- The last piece of a robot arm: it turns with the tool joint and carries the tools. Datum: centre of the tool face, z outward.
- Tool side: ISO 9409-1-50-4-M6, with a 63 mm rim, a 31.5 mm recess, four M6 on a 50 mm circle and a 6 mm dowel at 0°.
- Joint side: a torque sensor's 65.98 mm spigot with its face at z = −20. Eight M3 threads round its rim, every 45° at z = −24, slope by 15° toward the joint. They also swing sideways by 2.06°: seen from the tool, their outer ends lean clockwise at 0°, 45°, 180° and 225°, and anticlockwise at the other four. The screws in them earth this part. A 2.5 mm pin stands 10 mm proud on a 55 mm circle, at 11°.
- The wrist housing, 82 mm across, ends at z = −29. A rubber lip in its end presses on this part's back, on a circle of about 75 mm, and seals the gap.
- An eight-pin socket and a push button, both with M8 × 1 threads 10 mm long and an O-ring, must be reachable from the side. Their leads go back through the joint's middle.
- Load 4 kg; 36 N m at peak. IP54.
- 1,000 a year.

Nearly every face here is round about one axis, and the tool face must run true to the joint. So I turn the flange from 6061-T6 bar and anodise it, with its threads and screw seats masked, for the arm's earth passes through them. It is 78 mm across and 28 mm long.

The back is a 66 H6 bore, 8 mm deep, that slides onto the spigot and seats on its face. Eight sloping screws with flat seats draw it home. A blind hole over the pin clocks it. The flat ring round the bore is the land for the wrist's lip seal.

The leads need room to turn. A 41 mm pocket runs forward to z = −7, which leaves a 2 mm floor behind the ISO recess and keeps the front closed. The side fittings would still end in solid metal, so 20 mm bays widen the pocket at 90° and 180°, between the M6 holes; a third lies at 270°. In the first two the threads break through with 9 mm of wall to hold them.

Socket and button enter at 90° and 180°, on 12 mm spot faces that give their O-rings a flat seat on the round rim.

The model, in CadQuery:

```python
"""Tool flange."""

import math
import cadquery as cq

FLANGE_REACH = 103.5
JOINT_GAP = 1
EDGE = 0.4  # lead-in chamfer
WRIST_MOUTH = 74.5  # the wrist housing's end at the tool joint (J6), from the axis of the joint before it
FLANGE_D = 78
ISO_RIM_D, ISO_RIM_H, ISO_PCD, ISO_SCREW, ISO_PIN, ISO_RECESS_D, ISO_RECESS_H = 63, 6, 50, 6, 6, 31.5, 5
ISO_TAP_DRILL, ISO_PITCH = 5, 1
FLANGE_POCKET_D, FLANGE_FLOOR = 41, 7
LOBE_D, LOBE_PCD, LOBE_ANGLES = 20, 38, (90, 180, 270)  # bays of the pocket, for the fittings' leads
FLANGE_PORT_Z, FLANGE_PORT_ANGLES = -12.5, (90, 180)  # tool socket, drag button
FITTING_SEAT_D = 12
FITTING_SEAT_DEPTH = 1
FITTING_D = 8
DIAGONALS = (45, 135, 225, 315)
DRAW_ANGLE = 15  # a link's radial screws slope, and so draw it down on the sensor's face
DRAW_SWING = math.degrees(math.asin(math.tan(math.radians(DRAW_ANGLE)) ** 2)) / 2  # they stand square to each other in pairs, which share an angle plate

# the joint's spigot, with heights from the joint's own origin
SPIGOT_D, SPIGOT_H, SPIGOT_TOP = 66, 8, 40.5
PIN_D, PIN_LENGTH, PIN_PCD, PIN_ANGLE = 2.5, 16, 55, 11
PIN_SEAT = 6
RADIAL_ANGLES = range(0, 360, 45)  # angles of the next link's screws round the spigot
RADIAL_Z = 36.5
RADIAL_GRIP = 4  # how much of a screw lies in the link
RADIAL_CLEARANCE = 3.4
RADIAL_RECESS_D = 6  # for the heads of ISO 7380

back, bore = WRIST_MOUTH + JOINT_GAP - FLANGE_REACH, SPIGOT_D / 2
ledge, pocket, recess = back + SPIGOT_H, FLANGE_POCKET_D / 2, ISO_RECESS_D / 2
outside, rim = FLANGE_D / 2, ISO_RIM_D / 2


def drilled(d, depth):
    """A drilled hole with its pointed end, down from the origin."""
    r = d / 2
    return (
        cq.Workplane("XZ")
        .polyline([(0, 0), (r, 0), (r, -depth), (0, -depth - 0.6 * r)])
        .close()
        .revolve(360, (0, 0, 0), (0, 1, 0))
    )


def cut_round(body, tool, angles):
    """Cuts a tool, placed at angle 0, at each of the angles round the axis."""
    for a in angles:
        body = body.cut(tool.rotate((0, 0, 0), (0, 0, 1), a))
    return body


flange = (
    cq.Workplane("XZ")
    .polyline([
        (bore, back + EDGE), (bore + EDGE, back),
        (outside - EDGE, back), (outside, back + EDGE),
        (outside, -ISO_RIM_H - EDGE), (outside - EDGE, -ISO_RIM_H),
        (rim, -ISO_RIM_H),
        (rim, -EDGE), (rim - EDGE, 0),
        (recess + EDGE, 0), (recess, -EDGE),
        (recess, -ISO_RECESS_H), (0, -ISO_RECESS_H),
        (0, -FLANGE_FLOOR), (pocket, -FLANGE_FLOOR),
        (pocket, ledge - EDGE + 2 * EDGE), (pocket + EDGE, ledge),
        (bore, ledge),
    ])
    .close()
    .revolve(360, (0, 0, 0), (0, 1, 0))
)

# tool screws
tool_screw = (
    cq.Workplane("XY").circle(ISO_SCREW / 2).extrude(-10)
    .union(drilled(ISO_TAP_DRILL, 10 + 3 * ISO_PITCH))
    .translate((ISO_PCD / 2, 0, 0))
)
flange = cut_round(flange, tool_screw, DIAGONALS)

# tool dowel
tool_dowel = (
    cq.Workplane("XY").circle(ISO_PIN / 2).extrude(-7)
    .union(drilled(ISO_PIN - 0.2, 7 + 1))
    .translate((ISO_PCD / 2, 0, 0))
)
flange = flange.cut(tool_dowel)

# The radial screws have flat seats and play in their holes, so they pull without locating.
sunk = outside - bore - RADIAL_GRIP + RADIAL_RECESS_D / 4
radial_screw = (
    cq.Workplane("XY", origin=(0, 0, -1)).circle(RADIAL_CLEARANCE / 2).extrude(RADIAL_GRIP + 1)
    .union(cq.Workplane("XY", origin=(0, 0, RADIAL_GRIP)).circle(RADIAL_RECESS_D / 2).extrude(sunk))
)
for k, a in enumerate(RADIAL_ANGLES):
    place = (
        cq.Location((0, 0, 0), (0, 0, 1), a)
        * cq.Location((bore, 0, ledge - SPIGOT_TOP + RADIAL_Z))
        * cq.Location((0, 0, 0), (0, 1, 0), 90)
        * cq.Location((0, 0, 0), (1, 0, 0), DRAW_SWING * (-1) ** (k // 2))
        * cq.Location((0, 0, 0), (0, 1, 0), -DRAW_ANGLE)
    )
    flange = flange.cut(cq.Workplane(obj=radial_screw.val().moved(place)))

# output pin
output_pin = (
    drilled(PIN_D + 0.2, PIN_LENGTH - PIN_SEAT + 0.5)
    .rotate((0, 0, 0), (1, 0, 0), 180)
    .translate((PIN_PCD / 2, 0, ledge))
)
flange = cut_round(flange, output_pin, [PIN_ANGLE])

# bays
bay = (
    cq.Workplane("XY", origin=(LOBE_PCD / 2, 0, ledge))
    .circle(LOBE_D / 2)
    .extrude(-FLANGE_FLOOR - ledge)
)
flange = cut_round(flange, bay, LOBE_ANGLES)

# ports and their spot faces
seat = outside - FITTING_SEAT_DEPTH
port = (
    cq.Workplane("YZ", origin=(seat, 0, FLANGE_PORT_Z))
    .circle(FITTING_D / 2)
    .extrude(-(FLANGE_D - LOBE_PCD - LOBE_D) / 2)
    .union(
        cq.Workplane("YZ", origin=(seat, 0, FLANGE_PORT_Z))
        .circle(FITTING_SEAT_D / 2)
        .extrude(FITTING_SEAT_DEPTH + 0.5)
    )
)
flange = cut_round(flange, port, FLANGE_PORT_ANGLES)

result = flange
```
